This is the first reduction after the motor in a mini servo: a wheel and a pinion that turn together. Heights are from the thrust face below it.
- It runs on a fixed 1.2 mm pin. Another gear on that pin starts at 3.9 and turns at its own speed.
- Input: 11-tooth pinion, module 0.15, 20°, shifted out 0.35 module, 3.75 mm away, up to 1.05.
- Output: 38-tooth wheel, module 0.2, shifted in 0.35 module, 4.9 mm away, from 2.75 to 3.55.
- A third wheel passes overhead from 4.0 up, and reaches to 1.2 mm from this axis.
- The well round the input wheel is 6.4 mm across.
- 12,000 rpm; 12 mN m at stall. Hobs at hand begin at module 0.3.

The centre distances give a 39-tooth wheel and an 11-tooth pinion. Both are too fine for the hobs, so the pair is metal injection moulded in one piece, reamed and case-hardened. There is no joint between them to slip.

The wheel lies at the bottom, 0.7 mm thick, since the motor's teeth carry only about 4 N. It measures 6.05 mm over the tips and clears the well by 0.2 mm. The pinion above it is 2.9 mm long because its partner sits high up.

The teeth stop 0.2 mm below the top. From there a plain 1.8 mm hub meets the next gear on the pin. It keeps the tooth ends 0.35 mm below the wheel overhead, and is itself too narrow to reach under that wheel.

The bore is 1.22 mm, for a running fit with grease, and has a lead-in at both ends.

The part in build123d (millimetres):

```python
"""First gear. Its underside is at z = 0, which lies 0.05 mm above the thrust face, for end play."""

from math import acos, atan2, cos, degrees, pi, radians, sin, sqrt, tan
from build123d import *

LENGTH = 27.2
LEAD_IN = 0.3
PRESSURE_ANGLE, SHIFT, TIP_CUT, ROOT_RISE = 20, 0.35, 0.05, 0.55  # in modules: pinions are shifted out and topped, wheels shifted in; height of the round root
MESH_1 = (0.15, 11, 39, 0.04)
MESH_2 = (0.2, 11, 38, 0.03)
MESH_3 = (0.2, 11, 38, 0.02)
MESH_4 = (0.25, 11, 31, 0.02)
MESH_5 = (0.3, 11, 32, 0.025)
MESHES = (MESH_1, MESH_2, MESH_3, MESH_4, MESH_5)
ROOT_ROOMS = (0.02, 0, 0.01, 0.01, 0.01)  # the round root of each mesh's pinion lies so much deeper, clear of the wheel's tips
SPANS = [module * (pinion + wheel) / 2 for module, pinion, wheel, _ in MESHES]
OUTPUT_Y = LENGTH / 2 - 6.0
MAIN_PIN_X, CENTRE_PIN_X = 1.0, -1.15  # the pins stand in a zigzag, which makes room for larger gears
OUTPUT_AT = Vector(0, OUTPUT_Y)
MAIN_PIN_AT = Vector(MAIN_PIN_X, OUTPUT_Y - sqrt(SPANS[4] ** 2 - MAIN_PIN_X ** 2))
CENTRE_PIN_AT = Vector(CENTRE_PIN_X, MAIN_PIN_AT.Y - sqrt(SPANS[3] ** 2 - (MAIN_PIN_X - CENTRE_PIN_X) ** 2))
MOTOR_Y = CENTRE_PIN_AT.Y - sqrt(SPANS[0] ** 2 - CENTRE_PIN_X ** 2)
MOTOR_AT = Vector(0, MOTOR_Y)
END_PIN_AT = CENTRE_PIN_AT + (MOTOR_AT - CENTRE_PIN_AT).normalized() * SPANS[1]
AXES = (MOTOR_AT, CENTRE_PIN_AT, END_PIN_AT, CENTRE_PIN_AT, MAIN_PIN_AT, OUTPUT_AT)  # in the order of the drive
MAIN_PIN_D, CENTRE_PIN_D, END_PIN_D = 1.5, 1.2, 1.0
BORE_LEAD = 0.1
GEARS = {
    1: dict(pin=CENTRE_PIN_D, play=0.02, z=20.9, length=3.8, face=0.7, wheel_on_top=False, hub=0.2),
    2: dict(pin=END_PIN_D, play=0.02, z=23.6, length=5.0, face=0.8, wheel_on_top=False, hub=0.2),
    3: dict(pin=CENTRE_PIN_D, play=0.02, z=24.75, length=3.65, face=1.0, wheel_on_top=True, hub=0),
    4: dict(pin=MAIN_PIN_D, play=0.02, z=20.2, length=6.85, face=2.2, wheel_on_top=True, hub=0),
}
GEAR_HUB_D = 1.8
SIDES = (-1, 1)


def level(z):
    return Plane.XY.offset(z)


def heading(start, end):
    """The angle from +x at which one axis is seen from another."""
    return degrees(atan2(end.Y - start.Y, end.X - start.X))


def discs(z, d, *centres):
    with BuildSketch(level(z)) as outline:
        with Locations(*centres):
            Circle(d / 2)
    return outline.sketch


def toothed(z, module, teeth, shift, first, thinner=0.0, shorter=0.0, deeper=0.0):
    """Involute teeth with a full round root in each gap, the first of them so many degrees from +x."""
    pitch_r, pressure = module * teeth / 2, radians(PRESSURE_ANGLE)
    base_r, root_r, tip_r = pitch_r * cos(pressure), pitch_r + module * (shift - 1.25) - deeper, pitch_r + module * (shift + 1 - shorter)
    half = (module * (pi / 2 + 2 * shift * tan(pressure)) - thinner) / (2 * pitch_r) + tan(pressure) - pressure
    start_r = max(base_r, root_r + ROOT_RISE * module)
    radii = [start_r + (tip_r - start_r) * share for share in (0, 0.05, 0.25, 0.6, 1)]
    flank = [(r, half - tan(acos(base_r / r)) + acos(base_r / r)) for r in radii]
    foot, land = flank[0][1], flank[-1][1]
    with BuildSketch(level(z)) as outline:
        with BuildLine():
            for k in range(teeth):
                def at(r, turn):
                    whole = radians(first) + 2 * pi * k / teeth + turn
                    return r * cos(whole), r * sin(whole)
                for side in SIDES:
                    Spline(*[at(r, side * turn) for r, turn in flank])
                ThreePointArc(at(tip_r, -land), at(tip_r, 0), at(tip_r, land))
                ThreePointArc(at(start_r, foot), at(root_r, pi / teeth), at(start_r, 2 * pi / teeth - foot))
        make_face()
    return outline.sketch


def pinion_teeth(z, n):
    """The pinion of mesh n, with a tooth toward its wheel."""
    module, teeth, _, _ = MESHES[n - 1]
    return toothed(z, module, teeth, SHIFT, heading(AXES[n - 1], AXES[n]), shorter=TIP_CUT, deeper=ROOT_ROOMS[n - 1])


def wheel_teeth(z, n):
    """The wheel of mesh n, with a gap toward its pinion."""
    module, _, teeth, backlash = MESHES[n - 1]
    return toothed(z, module, teeth, -SHIFT, heading(AXES[n], AXES[n - 1]) + 180 / teeth, thinner=backlash)


def turned(points):
    """A half section (radius, height), to be revolved about z."""
    with BuildSketch(Plane.XZ) as section:
        Polygon(*points, align=None)
    return section.sketch


def bore_section(d, length, stock):
    """A bore with a lead-in at both ends; the stock is left between them."""
    r, lead = d / 2 - stock, LEAD_IN * (1 + stock / BORE_LEAD)
    return turned([(0, 0), (d / 2 + BORE_LEAD, 0), (r, lead), (r, length - lead), (d / 2 + BORE_LEAD, length), (0, length)])


n = 1
stock = 0.0

# The shop's hobs begin at module 0.3, so the pair is moulded together instead of being hobbed and pressed
size = GEARS[n]
length, face, hub = size["length"], size["face"], size["hub"]
with BuildPart() as gear:
    extrude(wheel_teeth(length - face if size["wheel_on_top"] else 0, n), face)
    extrude(pinion_teeth(0 if size["wheel_on_top"] else face, n + 1), length - face - hub)
    if hub:
        extrude(discs(length - hub, GEAR_HUB_D, (0, 0)), hub)
    revolve(bore_section(size["pin"] + size["play"], length, stock), Axis.Z, mode=Mode.SUBTRACT)

result = gear.part
```
